The outer face of a robotic mower's drive wheel is a plain black dish with screw holes. Our dealers want something there that looks like a wheel, in the brand's colour, with no screw in sight.

Dimensions are from the wheel's axis and its flat outer face:
- the dish is flat out to a radius of 108 mm, where the rim begins;
- keep clear a round cap of 58 mm in the middle, which comes off for service;
- five screws, 2.9 mm thread-forming, come from behind on a 62 mm radius and stand 6.5 mm out of the face;
- midway between the screws, the face has five pockets 0.8 mm deep, from 101.5 to 105.5 mm out;
- stay within 16 mm of the face, to remain inside the mower's side.

It meets stones, kerbs, sun and wet grass. Quantity: 30,000 a year.

I make a five-spoked star of facets, flat on top of the spokes and twisted on their flanks, moulded in ASA and painted. ASA stands sunlight where the paint is chipped.

The screws set the form. Each needs a boss, so each gets a spoke over it, up to 14 mm high. Between the spokes the surface drops to about 4 mm. The bosses are 6.2 mm across with 2.3 mm pilots 9.5 mm deep, which take the 6.5 mm of screw and stay closed on top.

The star is hollow, with walls that follow the facets, but as drawn it doesn't cool evenly. The walls are about 2.4 mm on top of the spokes, down to 1.6 mm on their flanks and 3 to 3.2 mm round the outer edge, and over each pilot the top is 4.1 mm thick. The thick places can sink, and a sink over a boss shows through the paint where the screw is. Before the mould is cut, the outer wall must be thinned and the flanks thickened, both from inside and to about 2.2 mm, and the pilots must go 11.2 mm deep, which leaves 2.4 mm over them. The first painted mouldings must show whether the bosses still mark the top. Every flank leans, and it leaves a simple two-part mould. Its foot reaches 105 mm out, 3 mm short of the rim. The middle is open by at least 33 mm from the axis, and the service cap comes out past it. The gate sits under one tip, where its stub disappears into a pocket of the wheel and leaves no mark outside.

CAD program (build123d, mm):

```python
"""Wheel cap."""

import math
from build123d import *

DRAFT = 1
ROOT_COVE = 1
SMALL_PILOT = 2.3
SMALL_BOSS = 6.2
SPOKES, CAP_SCREW_R, CAP_WALL = 5, 62, 2.2
WHEEL_CAP = (
    # spoke's edge (x, y, z), foot of its flank (x, y, z), middle of the dish (r, z): from the hub outward
    ((33, 19, 0), (36.5, 23.5, 0), (44.5, 0)),
    ((36.5, 20.5, 13), (40, 26, 13), (48.5, 13)),
    ((52, 17, 14), (49, 28, 12.5), (58, 12)),
    ((66, 14, 13.5), (66, 25, 4), (73, 3.5)),
    ((81, 11, 12.5), (97, 29, 4.5), (102, 4.5)),
    ((85, 10, 0), (100, 28, 0), (105, 0)),
)
CUT = Mode.SUBTRACT


def slope(degrees):
    return math.tan(math.radians(degrees))


def polar(r, degrees):
    return r * math.cos(math.radians(degrees)), r * math.sin(math.radians(degrees))


def peg(d, z0, z1, draft=0):
    """A round boss or hole on the z axis: d across at z0, and narrower by the draft at z1."""
    base, high = Plane((0, 0, z0), x_dir=(1, 0, 0), z_dir=(0, 0, z1 - z0)), abs(z1 - z0)
    return Solid.make_cone(d / 2, d / 2 - high * slope(draft), high, base) if draft else Solid.make_cylinder(d / 2, high, base)


def boss(d, pilot, end, root, deep):
    """A screw boss that thickens from its end to its root."""
    return peg(d, end, root, -DRAFT).cut(peg(pilot, end, end + math.copysign(deep, root - end)))


def creases(solid, angle=55):
    """The edges at which the surface turns by more than that angle."""
    normals = {}
    for face in solid.faces():
        for edge in face.edges():
            normals.setdefault(edge, []).append(face.normal_at(edge @ 0.5))
    return ShapeList(edge for edge, ways in normals.items() if ways[0].get_angle(ways[-1]) > angle)


def facets(inside):
    """The faceted star of the wheel cap, or its hollow."""
    moves = ((1, -0.5), (0.9, -1.05), (0, -1.1), (0, -1.1), (-1.1, -1.05), (-1.4, -0.5))
    wires = []
    for (edge, foot, (r, z)), (out, up) in zip(WHEEL_CAP, moves):
        sector = [Vector(foot[0], -foot[1], foot[2]), Vector(edge[0], -edge[1], edge[2]), Vector(edge), Vector(foot), Vector(*polar(r, 180 / SPOKES), z)]
        sector = [p + Vector(p.X, p.Y).normalized() * (out * inside) + Vector(0, 0, up * inside) for p in sector]
        wires.append(Wire.make_polygon([p.rotate(Axis.Z, 360 * k / SPOKES) for k in range(SPOKES) for p in sector]))
    faces = [face for pair in zip(wires, wires[1:]) for face in Shell.make_loft(pair, ruled=True).faces()]
    return Solid(Shell([*faces, Face(wires[-1], [wires[0]])])).fix()


with BuildPart() as room:
    add(facets(CAP_WALL))
    fillet(creases(room.part).filter_by(lambda e: e.center().Z > 0), ROOT_COVE)
    with PolarLocations(CAP_SCREW_R, SPOKES):
        add(boss(SMALL_BOSS, SMALL_PILOT, 0, 15, 9.5), mode=CUT)
with BuildPart() as cap:
    add(facets(0))
    add(room.part, mode=CUT)

result = cap.part
```
